A machine plasma torch is clamped to a robot's wrist between two halves. This is the half fixed to the robot.

Datum: the torch's axis, midway along the grip; x across the torch, y along it.

1. The torch's shaft is 35 mm in diameter and plain from y −30 to +29. A collar at +29 stops against the holder.
2. The robot's mounting face lies 25 mm behind the axis. It has M5 threads at (±24, 0) and 4 mm pins at (−13, ±24).
3. The other half is drawn on by four M5 screws at (±24, ±11.5). A gap of 1 mm stays between the halves.
4. The torch is changed without loosening the holder from the robot.
5. Load: 200 N across the torch's tip, 122 mm from the datum.
6. It should be slim, as the torch leans close to the sheet.
7. 300 a year.

The block is 60 wide, 58 long and 24.5 mm deep, milled from 6061-T6 bar and anodised. It fills the plain part of the shaft with 1 mm to spare, and its lower end meets the collar. Its corners are rounded at 11 mm.

A 35 mm half-bore runs through it and leaves 7.5 mm of metal behind the torch. That is too thin for the pin holes, so these lie 13 mm to one side, where 13 mm remains. Being off centre, they also let the holder fit one way only.

The two screws to the robot go in from the split face. Their heads sit in 14.5 mm deep counterbores, so they stay tight while the other half comes off. The tip load tries to tip the block over its far end: 200 × (122 + 29) / 29 = 1,041 N, or 521 N a screw, which is light for M5.

Four M5 threads, 14 mm deep, take the clamping screws.

CAD program (CadQuery, mm):

```python
"""Torch holder."""

import math
import cadquery as cq

PITCH = {5: 0.8}
TAP_DRILL = {5: 4.2}
CLEARANCE = {5: 5.5}
DRILL_POINT = 140
HOLDER_WIDTH, HOLDER_HEIGHT, HOLDER_BACK, HOLDER_GAP, HOLDER_CORNER, HOLDER_SCREWS = 60, 58, 25, 1, 11, (48, 23)
TORCH_DIAMETER = 35


def drill(plane, spots, size, depth, drill_size, drill_depth):
    """Finished bores with the narrower, pointed drill hole below them."""
    radius, core = size / 2, drill_size / 2
    tip = drill_depth + core / math.tan(math.radians(DRILL_POINT / 2))
    hole = (
        cq.Workplane("XZ")
        .polyline([(0, 0), (radius, 0), (radius, -depth), (core, -depth), (core, -drill_depth), (0, -tip)])
        .close()
        .revolve(360, (0, 0), (0, 1))
        .val()
    )
    return cq.Workplane(plane).pushPoints(spots).eachpoint(lambda loc: hole.moved(loc), True)


FRONT = cq.Plane((0, 0, -HOLDER_GAP / 2), (1, 0, 0), (0, 0, 1))
BACK = cq.Plane((0, 0, -HOLDER_BACK), (1, 0, 0), (0, 0, -1))

HOLDER_BOLTS = [(side * HOLDER_SCREWS[0] / 2, 0) for side in (-1, 1)]
HOLDER_TAPS = drill(
    FRONT,
    [(u * HOLDER_SCREWS[0] / 2, v * HOLDER_SCREWS[1] / 2) for u, v in ((1, 1), (-1, 1), (-1, -1), (1, -1))],
    5, 14, TAP_DRILL[5], 14 + 3 * PITCH[5],
)
HOLDER_DOWELS = drill(BACK, [(-13, side * 24) for side in (-1, 1)], 4, 6, 3.8, 7)  # off centre, so that it fits one way only

holder = (
    cq.Workplane("XY", origin=(0, 0, -HOLDER_BACK))
    .rect(HOLDER_WIDTH, HOLDER_HEIGHT)
    .extrude(HOLDER_BACK - HOLDER_GAP / 2)
    .edges("|Z")
    .fillet(HOLDER_CORNER)
    .cut(cq.Workplane("XZ").circle(TORCH_DIAMETER / 2).extrude(HOLDER_HEIGHT, both=True))
    .copyWorkplane(cq.Workplane(FRONT))
    .pushPoints(HOLDER_BOLTS)
    .cboreHole(CLEARANCE[5], 10, 14.5)
    .cut(HOLDER_TAPS)
    .cut(HOLDER_DOWELS)
)

result = holder
```
